Design the turning end plate of an outrunner drone motor. It joins propeller, magnet ring and shaft, and should drive cooling air through the stator.

Heights run from the propeller's face:
- Propeller: 30 mm face, four M4 screws on a 23 mm circle.
- Shaft: 11.97 mm pilot, then a 27 mm flange resting at height 9. The flange has four M3 threads on a 21 mm circle, 45° from the propeller's screws; M3 x 8 socket screws fit it.
- Steel ring: bore 104, outside 108, lower end at 9.5. It must hold down to -20 °C.
- 32 magnets inside the ring, 7.6 wide and 1.5 thick, lower ends at 13, evenly spaced.
- Fixed windings: from radius 39 to 49, down to height 11.5.
- Fixed stator core: out to radius 50, down to height 13.4.

Loads: 150 N thrust, 4 N m from the ring, 6,050 rpm. Spray strikes the outside. 3,000 a year.

Thrust passes through the 9 mm hub, straight from propeller to shaft, so the rest carries little but torque. At radius 19 that is 210 N round a 1.2 mm floor, about 1.5 MPa. Aluminium 6061-T6 is ample, and anodising guards it from spray.

The floor is closed and slopes up to the rim. Inside stand 24 radial ribs as a fan. Twelve are 3.4 mm tall, which clears the windings by over 2 mm; the twelve between are 0.6 mm.

The spigot is 104.07 mm, a 0.07 mm press fit. Aluminium shrinks more than steel, but at -20 °C the fit loses only 0.05. Above height 13 the spigot is cut into teeth with 7.8 mm gaps, so each magnet drops into its place.

M3 heads sit in counterbores 4 mm deep, 1 mm under the propeller. Both sides are turned; ribs, magnet seats and holes are then milled, with 1.6 mm pocket corners for the cutter.

CAD program (build123d, mm):

```python
"""Rotor bell."""

import functools
import math
from build123d import *

OUTER_R = 54
HEIGHT = 34
EDGE = 0.3  # broken edges and lead-ins
M4 = 4
RING_IN_R = 52
RING_BOTTOM = 9.5
MAGNETS, FIRST_MAGNET = 32, 8  # how many, and the first one's angle; north and south face inward in turn
MAGNET_W = 7.6
MAGNET_Z = 13
PROP_FACE_R = 15
BELL_RIM_Z, BELL_CHAMFER = 5, 0.5
BELL_SLOPE = BELL_RIM_Z / (OUTER_R - BELL_CHAMFER - PROP_FACE_R)
BELL_GROOVE_Z, BELL_GROOVE_W, BELL_GROOVE_DEPTH = 7.2, 0.8, 0.3
BELL_FLOOR, FLOOR_LAND_R = 1.2, 19  # its thickness, and the level land round the hub
BELL_HUB_R, BELL_HUB_H = 15, 9
RING_FIT = 0.07  # the spigot's interference on bare metal; the anodising and the ring's zinc add 0.03, and it lasts down to -20 C
SPIGOT_R, SPIGOT_IN_R = RING_IN_R + RING_FIT / 2, 50.8
COMB_H, COMB_SLOT = 1.5, MAGNET_W + 0.2  # teeth that space the magnets
RIBS, FIRST_RIB, RIB_W = 24, 14.5, 1.2
TALL_RIB, LOW_RIB = 3.4, 0.6
LOW_RIB_ENDS, LOW_RIB_CUT = (17.3, 48.8), 3
POCKET_IN_R, POCKET_OUT_R, POCKET_CORNER = 15.6, 50.5, 1.6
PILOT_D = 12
PROP_CIRCLE_R = 11.5  # 4 x M4 on 23 for the propeller
M3_CLEAR = 3.4
SHAFT_CIRCLE_R = 10.5
SHAFT_SCREW_Z = 4
COUNTERBORE_D = 6


def polar(angle, r, z=0):
    return Vector(r * math.cos(math.radians(angle)), r * math.sin(math.radians(angle)), z)


def bell_floor(r):
    """The height of the bell's inside at radius r."""
    return BELL_FLOOR + (max(r, FLOOR_LAND_R) - PROP_FACE_R) * BELL_SLOPE


def section(*points):
    """Half the section of a round piece, as (radius, height) corners."""
    with BuildSketch(Plane.XZ, mode=Mode.PRIVATE) as half:
        with BuildLine():
            Polyline(*points, close=True)
        make_face()
    return half.sketch


def rib_pocket(inset=0):
    """The pocket between a rib on +x and the next, drawn in all round by inset."""
    pitch = 360 / RIBS
    with BuildSketch(mode=Mode.PRIVATE) as plan:
        Polygon((0, 0), (OUTER_R, 0), tuple(polar(pitch, OUTER_R))[:2], align=None)
        Circle(POCKET_OUT_R - inset, mode=Mode.INTERSECT)
        Circle(POCKET_IN_R + inset, mode=Mode.SUBTRACT)
        for angle in (0, pitch):
            Rectangle(2 * OUTER_R, RIB_W + 2 * inset, rotation=angle, mode=Mode.SUBTRACT)
        fillet(plan.vertices(), POCKET_CORNER - inset)
    return plan.sketch


def above_floor(height):
    """The section of all that lies more than height over the bell's floor, between hub and spigot."""
    return section(*[(r, bell_floor(r) + height) for r in (BELL_HUB_R, FLOOR_LAND_R, SPIGOT_IN_R)], (SPIGOT_IN_R, HEIGHT), (BELL_HUB_R, HEIGHT))


@functools.cache
def make_bell():
    comb_top, groove_r = MAGNET_Z + COMB_H, OUTER_R - BELL_GROOVE_DEPTH
    groove_low, groove_high = BELL_GROOVE_Z - BELL_GROOVE_W / 2, BELL_GROOVE_Z + BELL_GROOVE_W / 2
    with BuildPart() as pockets:
        with BuildSketch():
            with PolarLocations(0, RIBS, FIRST_RIB):
                add(rib_pocket())
        extrude(amount=MAGNET_Z)
        revolve(Rot(Z=FIRST_RIB) * above_floor(0), Axis.Z, mode=Mode.INTERSECT)
    with BuildPart() as rib_cuts:
        with BuildSketch():
            with PolarLocations(sum(LOW_RIB_ENDS) / 2, RIBS // 2, FIRST_RIB + 360 / RIBS):
                SlotCenterToCenter(LOW_RIB_ENDS[1] - LOW_RIB_ENDS[0], LOW_RIB_CUT)
        extrude(amount=MAGNET_Z)
        revolve(Rot(Z=FIRST_RIB) * above_floor(LOW_RIB), Axis.Z, mode=Mode.INTERSECT)
    with BuildPart() as bell:
        revolve(section((PILOT_D / 2 + EDGE, 0), (PROP_FACE_R, 0), (OUTER_R - BELL_CHAMFER, BELL_RIM_Z), (OUTER_R, BELL_RIM_Z + BELL_CHAMFER),
                        (OUTER_R, groove_low), (groove_r, groove_low), (groove_r, groove_high), (OUTER_R, groove_high),
                        (OUTER_R, RING_BOTTOM - EDGE), (OUTER_R - EDGE, RING_BOTTOM), (SPIGOT_R, RING_BOTTOM),
                        (SPIGOT_R, comb_top - EDGE), (SPIGOT_R - EDGE, comb_top), (SPIGOT_IN_R, comb_top), (SPIGOT_IN_R, RING_BOTTOM),
                        (BELL_HUB_R, RING_BOTTOM), (BELL_HUB_R, BELL_HUB_H), (PILOT_D / 2 + EDGE, BELL_HUB_H), (PILOT_D / 2, BELL_HUB_H - EDGE), (PILOT_D / 2, EDGE)), Axis.Z)
        # The dish, down to the tall ribs; then the pockets between the fan's ribs, of which every second one is cut low
        revolve(above_floor(TALL_RIB), Axis.Z, mode=Mode.SUBTRACT)
        add(pockets.part, mode=Mode.SUBTRACT)
        add(rib_cuts.part, mode=Mode.SUBTRACT)
        # A seat for each magnet, between spacing teeth
        with BuildSketch(Plane.XY.offset(MAGNET_Z)):
            with PolarLocations(RING_IN_R - 1, MAGNETS, FIRST_MAGNET):
                Rectangle(4, COMB_SLOT)
        extrude(amount=COMB_H, mode=Mode.SUBTRACT)
        with Locations(Plane.XY.offset(BELL_HUB_H)):
            with PolarLocations(PROP_CIRCLE_R, 4):
                Hole(M4 / 2, BELL_HUB_H)
        with Locations(Plane((0, 0, 0), z_dir=(0, 0, -1))):
            with PolarLocations(SHAFT_CIRCLE_R, 4, 45):
                CounterBoreHole(M3_CLEAR / 2, COUNTERBORE_D / 2, SHAFT_SCREW_Z, BELL_HUB_H)
    return bell.part


result = make_bell()
```
